A handheld microphone pole can be stood upright on a stand, which screws into the pole's rear end. This piece provides the thread.

Requirements, measured from the pole's rear face:

- Takes a 3/8-16 UNC stud from the rear, on the pole's axis, and is screwed on and off many times.
- Lives in the centre of an end plug of glass-filled nylon, in a boss 17.5 mm across, and must neither turn nor pull out.
- A sliding tube comes to 24 mm from the rear face when the pole closes. The air it pushes out has to leave through this piece.
- Carries 25 N of pole and microphone, either way along the axis, and 2 N m of hand torque.
- Used outdoors.

We need 30,000 a year.

Steel studs will be run in and out by hand, often slightly crooked, so the thread is metal. C360 brass turns and taps quickly and doesn't rust. It is left plain.

The piece is 13.5 mm across and 13 mm long, which gives eight turns of 3/8-16 thread and leaves 2 mm of nylon round it in the boss. The thread goes right through. That makes tapping easy and leaves the hole as the air vent. A stud in it shuts the vent, so the pole is taken off its stand before it is opened or closed.

A waist 12 mm across and 3 mm long sits at mid-length. Nylon moulded into it bears on a shoulder of about 30 mm², so 25 N of pull is under 1 MPa. Tightening pulls harder: 2 N m on a 3/8-16 stud makes about 2 / (0.2 × 0.0095) = 1,050 N. If the stand's shoulder bears on the nylon alone, that is 35 MPa at the waist, which glass-filled nylon still holds: it is good for about 100 MPa when damp. The wall at the waist is still 1.2 mm outside the thread. A plain cylinder could spin in the plastic under 2 N m, so the outside is knurled; the knurl isn't drawn.

The part in CadQuery (millimetres):

```python
"""Butt insert. Waisted against pulling out, and knurled against turning (the knurl isn't drawn)"""

import cadquery as cq

STUD_D = 9.525
INSERT_D, INSERT_L, WAIST_D, WAIST_L = 13.5, 13, 12, 3  # tapped 3/8-16 UNC, for an upright stand or a counterweight

END_L = (INSERT_L - WAIST_L) / 2

result = (
    cq.Workplane("XY")
    .circle(INSERT_D / 2)
    .extrude(END_L)
    .faces(">Z")
    .workplane()
    .circle(WAIST_D / 2)
    .extrude(WAIST_L)
    .faces(">Z")
    .workplane()
    .circle(INSERT_D / 2)
    .extrude(END_L)
    .faces(">Z")
    .workplane()
    .hole(STUD_D)
)
```
